- Lets the hose spigot of a suction pool cleaner turn in the cleaner's head, so that the hose does not twist up.
- Datum: the end face of the head's neck, z = 0, outward positive. The neck is 49.8 mm outside and 45 mm in the bore.
- The spigot's skirt, 35.6 mm across, reaches in to z = -12.5. Its shoulder's face is at z = 3.5.
- A PTFE washer, 36 x 45 x 1 mm, lies between this piece and the shoulder.
- A collar of 50.2 mm bore surrounds the joint.
- Suction pushes the shoulder inward with 20 N, or 30 N when the cleaner is blocked. The hose also pulls the spigot sideways.
- It runs in pool water with fine grit and no other lubricant, and comes out by hand for cleaning.
- One per cleaner, 50,000 a year.

Two jobs meet here: a flat seat for the washer, and a guide that keeps the spigot straight. One HDPE moulding does both. It slides well on the skirt when wet.

The flange fills the 2.5 mm between the neck's end and the washer. At 49 mm across it carries nearly all of the washer's face and clears the collar by 0.6 mm a side. A step of 44.8 mm, 1.5 mm deep, centres the ring in the neck, loose enough to lift out.

Against the sideways pull a sleeve runs 11.5 mm down into the neck, with a wall of 1.8 mm. Its bore is 36.0 mm at its narrowest, 0.4 mm below the washer; there it is 0.2 mm clear of the skirt all round, and opens slightly downward for draft.

A single core, drawn downward, forms the bore up to z = 2.1, so no seam runs along it. The last 0.4 mm widens upward by 0.3 mm a side as a lead-in, and the mould's other half forms that. The two meet in a seam round the bore's narrowest place, where the turning skirt can rub, so any flash there must be trimmed off. Outside, the mould parts round the flange.

CAD program (CadQuery, mm):

```python
"""Bearing ring."""

from math import radians, tan
import cadquery as cq

BORE_DRAFT = 0.6
PLAY = 0.2  # a side, between mouldings
NECK_BORE = 45
WASHER_BORE = 36
SHOULDER_D = 49
SKIRT_D = WASHER_BORE - 2 * PLAY
BEARING_T, BEARING_L, BEARING_WALL, BEARING_RIM = 2.5, 14, 1.8, 1.5


def run(depth, angle=BORE_DRAFT):
    """What a draft gains over a depth."""
    return depth * tan(radians(angle))


def turned(*profile):
    """A solid about Z through the corners (r, z)."""
    return cq.Workplane("XZ").polyline(profile).close().revolve(360, (0, 0), (0, 1))


def bearing_bore():
    r, low = SKIRT_D / 2 + PLAY, BEARING_T - BEARING_L
    return turned((0, low), (r + run(BEARING_L), low), (r, BEARING_T - 0.4), (r + 0.3, BEARING_T), (0, BEARING_T))


def make_bearing_ring():
    """Lies on the neck's end, guides the spigot's skirt and carries the thrust washer."""
    sleeve, pilot, low = SKIRT_D / 2 + PLAY + BEARING_WALL, NECK_BORE / 2 - PLAY / 2, BEARING_T - BEARING_L
    return turned(
        (0, low), (sleeve, low), (sleeve + run(BEARING_L), -BEARING_RIM), (pilot - 0.4, -BEARING_RIM), (pilot, 0.4 - BEARING_RIM), (pilot, 0),
        (SHOULDER_D / 2, 0), (SHOULDER_D / 2, BEARING_T), (0, BEARING_T),
    ).cut(bearing_bore())


result = make_bearing_ring()
```
